The turret of a small table robot turns on a vertical spindle, and that spindle is your part. Heights are from the table.

- Two ball bearings, 25 mm bore, 7 mm wide, inner rings 28.8 mm across, at 21 to 28 and 56.5 to 63.5 mm. A loose spacer parts their inner rings.
- The turret's floor plate, 67 to 75 mm, has a 29 mm bore and four M4 threads on a 37 mm circle, at 45° to the arm's plane. The spindle comes in from above.
- From below, a ring clamps both inner rings. Its spigot reaches up to 22 mm, and its four M3 screws lie on a 20 mm circle, the first in the arm's plane.
- A 6 mm lead rises through the middle and twists by 170° either way.

The arm tilts the spindle with up to 13 Nm. Dry room. We need 50 a year.

The spindle has to carry 13 Nm of tilt and still let a cable through, so it is a thick tube: 25 mm outside, 15 mm bore. Its section modulus of about 1,330 mm³ sees only 10 MPa. The wall is set by the M3 threads in its lower end, which have 1 mm of metal on either side. That is why I choose 7075-T6.

All diameters are concentric, so it is turned from bar. The step to 28.96 mm at 63.5 mm height stops on the upper inner ring and also centres the turret's floor. A 46 mm flange, 4 mm thick, rests on the floor with four M4 clearance holes.

The lower end stops at 22.3 mm, 0.3 mm above the clamp ring's spigot. The ring's screws therefore squeeze the bearings and spacer against the step and never bottom on the spindle. A 2 mm chamfer at the top of the bore spares the twisting lead.

CAD program (CadQuery, mm):

```python
"""Spindle."""

import cadquery as cq

PITCH = {1.6: 0.35, 2: 0.4, 2.5: 0.45, 3: 0.5, 4: 0.7, 5: 0.8, 6: 1}
CLEARANCE = {1.6: 1.8, 2: 2.4, 2.5: 2.9, 3: 3.4, 4: 4.5, 5: 5.5}
B6805_BORE = 25
BREAK, LEAD_IN = 0.4, 0.3  # lead-in chamfers of turned edges and of reamed holes
HUB_TOP = 63.5
LOW_BEARING_Z = 21
SPINDLE_BORE, SPINDLE_PILOT, SPINDLE_FLANGE_D, SPINDLE_FLANGE_T, SPINDLE_CIRCLE = 15, 29, 46, 4, 37
END_RING_SPIGOT = 1
END_RING_GAP = 0.3
END_RING_CIRCLE = 20
FLOOR_TOP = 75

SPINDLE_END, SPINDLE_TOP = LOW_BEARING_Z + END_RING_SPIGOT + END_RING_GAP, FLOOR_TOP + SPINDLE_FLANGE_T

journal = (
    cq.Workplane("XY", origin=(0, 0, SPINDLE_END))
    .circle(B6805_BORE / 2)
    .extrude(HUB_TOP - SPINDLE_END)
    .faces("<Z").edges().chamfer(BREAK)
)
pilot = (
    cq.Workplane("XY", origin=(0, 0, HUB_TOP))
    .circle(SPINDLE_PILOT / 2 - 0.02)
    .extrude(FLOOR_TOP - HUB_TOP)
    .faces("<Z").edges().chamfer(BREAK)
)
flange = (
    cq.Workplane("XY", origin=(0, 0, FLOOR_TOP))
    .circle(SPINDLE_FLANGE_D / 2)
    .extrude(SPINDLE_FLANGE_T)
    .edges("%CIRCLE").chamfer(BREAK)
)

# bore
spindle = (
    journal.union(pilot).union(flange)
    .faces(">Z").workplane(origin=(0, 0, SPINDLE_TOP))
    .hole(SPINDLE_BORE)
)
spindle = spindle.faces("<Z").edges(cq.selectors.RadiusNthSelector(0)).chamfer(LEAD_IN)
spindle = spindle.faces(">Z").edges(cq.selectors.RadiusNthSelector(0)).chamfer(2)

# flange screws
spindle = (
    spindle.faces(">Z").workplane(origin=(0, 0, SPINDLE_TOP))
    .polarArray(SPINDLE_CIRCLE / 2, 45, 360, 4)
    .hole(CLEARANCE[4], SPINDLE_FLANGE_T)
)

# end ring threads, each drilled deeper for its tap
result = (
    spindle.faces("<Z").workplane(origin=(0, 0, SPINDLE_END))
    .polarArray(END_RING_CIRCLE / 2, 0, 360, 4)
    .cboreHole(3 - PITCH[3], 3, 7, 7 + 2 * PITCH[3])
)
```
